Fresh mouldings at up to 90 °C are squeezed by a clamp with 55 N and must come away unmarked. Design the soft face that touches them.

- It sits on a steel plate, 33 x 35 x 2 mm with 4 mm corners, and must come off by hand for replacement. Zero is the plate's middle; x runs across, y up.
- Pin ends stand 0.5 mm out of the plate's front at (±7.5, +4.4). A set screw stands out up to 1 mm at (−5, +13.7).
- Behind the plate, metal comes within 1 mm when the clamp closes. Stops land on the plate itself, as far out as 14 mm from the middle across and 16.2 mm up and down; nothing may come between.
- A switch's lever moves there too, within 9 mm of the middle across and up to y = +16.5. Nothing may touch it.
- The face must resist 9 N of sideways pull on damp plastic.
- Number needed: 6,000 a year.

Heat and marking decide the material: silicone is soft and stands 90 °C with ease. It is compression-moulded in one piece.

The cover is 35 x 37 mm, with 1 mm side walls round the plate. A lip 0.8 mm thick wraps behind the rim and holds without glue, so the cover stretches on and peels off. It leaves 0.2 mm to the metal behind and passes 0.4 mm outside the stops. The lip overlaps the plate by 0.8 mm, but by only 0.4 mm along 20 mm of the top edge, where it stays 0.6 mm clear of the lever.

The face is 2.1 mm thick. Pockets 0.6 mm deep over the pins and 1.1 mm deep over the set screw keep steel from pressing through.

Square studs, 2.8 mm wide and 1 mm high at 4.2 mm pitch, leave channels for water. They offer about 490 mm², so the pressure is 55 / 490 = 0.11 MPa. Grip on damp plastic is still to be tested.

The model, in CadQuery:

```python
"""Pad cover."""

import cadquery as cq

SIDES = (-1, 1)
PIN_PITCH = 15
PIN_UP = 14.7
PAD_UP = 10.3
PAD_W, PAD_H, PAD_R = 35, 37, 5
COVER_WALL, COVER_FACE, LIP_T, LIP_W, COVER_EDGE_R = 1, 2.1, 0.8, 0.8, 0.5
LIP_RELIEF = 0.4  # the lip stays 0.6 clear of the switch's lever
TREAD_PITCH, TREAD_GAP, TREAD_H, TREAD_ROWS, TREAD_COLUMNS = 4.2, 1.4, 1, 8, 9
PLATE_W, PLATE_H, PLATE_R = PAD_W - 2 * COVER_WALL, PAD_H - 2 * COVER_WALL, PAD_R - COVER_WALL
PLATE_T = 2
TRIP_SCREW_ACROSS = -5
TRIP_SCREW_UP = 24
TIP_ROOM_D, PIN_TIP_ROOM, TRIP_SCREW_ROOM = 3.2, 0.6, 1.1  # pockets inside the cover
PIN_HOLES = [(side * PIN_PITCH / 2, PIN_UP - PAD_UP) for side in SIDES]
TRIP_HOLE = (TRIP_SCREW_ACROSS, TRIP_SCREW_UP - PAD_UP)
SWITCH_L = 20


def rounded_block(width, height, radius, z, thickness):
    """Block with rounded upright edges, standing on z."""
    return (
        cq.Workplane("XY", origin=(0, 0, z))
        .rect(width, height)
        .extrude(thickness)
        .edges("|Z")
        .fillet(radius)
    )


face = PLATE_T + COVER_FACE
cover = (
    rounded_block(PAD_W, PAD_H, PAD_R, -LIP_T, LIP_T + face)
    .faces("<Z or >Z")
    .edges()
    .fillet(COVER_EDGE_R)
)

# Room for the plate, in front of the lip
cover = cover.cut(rounded_block(PLATE_W, PLATE_H, PLATE_R, 0, PLATE_T))
cover = cover.cut(
    rounded_block(PLATE_W - 2 * LIP_W, PLATE_H - 2 * LIP_W, PLATE_R - LIP_W, -LIP_T, LIP_T)
)
cover = cover.cut(
    cq.Workplane("XY", origin=(0, 0, -LIP_T)).box(
        SWITCH_L, PLATE_H / 2 - LIP_W + LIP_RELIEF, LIP_T, centered=(True, False, False)
    )
)

# Room for the ends of the pins and of the trip screw
for places, depth in ((PIN_HOLES, PIN_TIP_ROOM), ([TRIP_HOLE], TRIP_SCREW_ROOM)):
    cover = cover.cut(
        cq.Workplane("XY").pushPoints(places).circle(TIP_ROOM_D / 2).extrude(PLATE_T + depth)
    )

# Tread of square studs, whose rows run out to both sides
tread = (
    cq.Workplane("XY", origin=(0, 0, face))
    .rarray(TREAD_PITCH, TREAD_PITCH, TREAD_COLUMNS, TREAD_ROWS)
    .rect(TREAD_PITCH - TREAD_GAP, TREAD_PITCH - TREAD_GAP)
    .extrude(TREAD_H)
    .edges("|Z")
    .fillet(COVER_EDGE_R)
    .intersect(
        rounded_block(
            PAD_W - 2 * COVER_EDGE_R, PAD_H - 2 * COVER_EDGE_R, PAD_R - COVER_EDGE_R, face, TREAD_H
        )
    )
)

result = cover.union(tread)
```
